Background: a steered cart wheel swings on a flat crossed roller bearing, and the chassis rests on that bearing's outer ring. This part joins the ring to the chassis. Datum: the steering axis and the ring's upper face.

- Bearing 80 × 165 × 22 mm. Its outer ring takes ten M5 screws from below on a 148 mm circle, the first 18° off the cart's length. 16.6 mm of ring lie under their heads.
- The inner ring, up to 123.5 mm across, turns flush with the outer one and must stay free.
- Chassis walls stand 90 mm inboard and 84 mm outboard of the axis. The inboard one starts 70 mm from the axis, on the side of the cart's middle, and runs on to the cart's end. The deck is 76 mm above the datum.
- Worst load, in a sideways skid: 6.4 kN up and 3.2 kN across at the tyre's foot, 326 mm below the datum and 46 mm outboard.
- 80 a year.

The skid decides this part: 3.2 × 326 + 6.4 × 46 = 1,340 N m must pass from a ring into two walls. A flat S235 plate between them does it, 200 × 174 × 22 mm, laser-cut and welded along both edges. Inboard, 30 mm of it stand past the wall's end.

The ring wants a seat flat to about 0.1 mm, and a welded plate can bend by more. So the underside has 2 mm to spare and, after welding, is milled down to 20 mm of plate, 167 mm across about the axis. The ring also ends 1.5 mm from the outboard wall, so a fillet weld under that edge would foul it. The edge is bevelled by 8 mm from below instead: the weld fills the bevel and is milled flush with the seat, which leaves 6 mm of it. A fillet on top, reached from the plate's ends and through its hole, goes with it.

A 134 mm hole keeps the turning inner ring clear and still leaves a seat on the outer one. Beside the hole, 33 mm of plate remain at each end. If half the moment goes to each wall, that is 670 N m, and the 6.4 kN upward add 6.4 × 174/4 = 278 N m. The narrowest section, counted as 20 mm thick throughout, then sees 948,000/(66 × 20²/6) = 215 MPa on its outboard side, without counting the ring's own stiffness. S235 of this thickness yields at 225 MPa, so the plate holds, but with little to spare beyond what the ring adds. At the outboard wall the 670 N m load the bevel's weld and the fillet, about 20 mm apart, with 670/0.02 = 33,500 N each: 28 MPa in 6 × 200 mm of weld.

The worst screw takes about 4 × 1,340/(10 × 0.148) = 3.6 kN. Ten M5 threads go right through the plate, and a 30 mm screw engages 13 mm of it. They are tapped from a jig after welding, so that they match the ring.

The model, in build123d:

```python
"""Kingpin shelf."""

from build123d import *

CART_W = 940
SIDE_T = 6
WALL_T = 10
STEER_WALL_AT = 285
KINGPIN_AT = 380
KINGPIN_PITCH = 124  # rollers' circle
KINGPIN_N = 10  # holes in each ring
KINGPIN_PCO = 148  # outer ring's holes' circle
SEAT_D = 167  # the bearing's seat, milled after welding
STOCK = 2  # what the mill takes off there
BEVEL = 8  # holds the outboard edge's weld, which would foul the bearing as a fillet
X, Y, Z = Vector(1, 0, 0), Vector(0, 1, 0), Vector(0, 0, 1)
DOWN = (Align.CENTER, Align.CENTER, Align.MAX)
CUT = Mode.SUBTRACT


def at(x=0, y=0, z=0, out=Z):
    """A place whose own z points along out."""
    return Plane((x, y, z), Y if abs(out.X) > 0.9 else X, out).location


def circle(diameter, count, z=0, out=Z, start=0):
    """Places on a bolt circle about Z."""
    return [Rot(0, 0, start + 360 * k / count) * at(diameter / 2, 0, z, out) for k in range(count)]


def block(x0, x1, y0, y1, z0, z1, mode=Mode.ADD):
    with Locations(((x0 + x1) / 2, (y0 + y1) / 2, (z0 + z1) / 2)):
        Box(abs(x1 - x0), abs(y1 - y0), abs(z1 - z0), mode=mode)


def holes(places, diameter, depth):
    """Holes that sink from their places. Threads are drawn at their major diameter."""
    with Locations(*places):
        Cylinder(diameter / 2, depth, align=DOWN, mode=CUT)


INSIDE_W = CART_W / 2 - SIDE_T
KINGPIN_OUTER = circle(KINGPIN_PCO, KINGPIN_N, 0, -Z, 180 / KINGPIN_N)

with BuildPart() as shelf:
    block(-100, 100, STEER_WALL_AT + WALL_T / 2 - KINGPIN_AT, INSIDE_W - KINGPIN_AT, -STOCK, 20)
    chamfer(shelf.edges().filter_by(Axis.X).group_by(Axis.Z)[0].sort_by(Axis.Y)[-1], BEVEL)  # drawn without its weld
    holes([at(z=-STOCK, out=-Z)], SEAT_D, STOCK)
    holes([at(z=20)], KINGPIN_PITCH + 10, 20)
    holes(KINGPIN_OUTER, 5, 20)

result = shelf.part
```
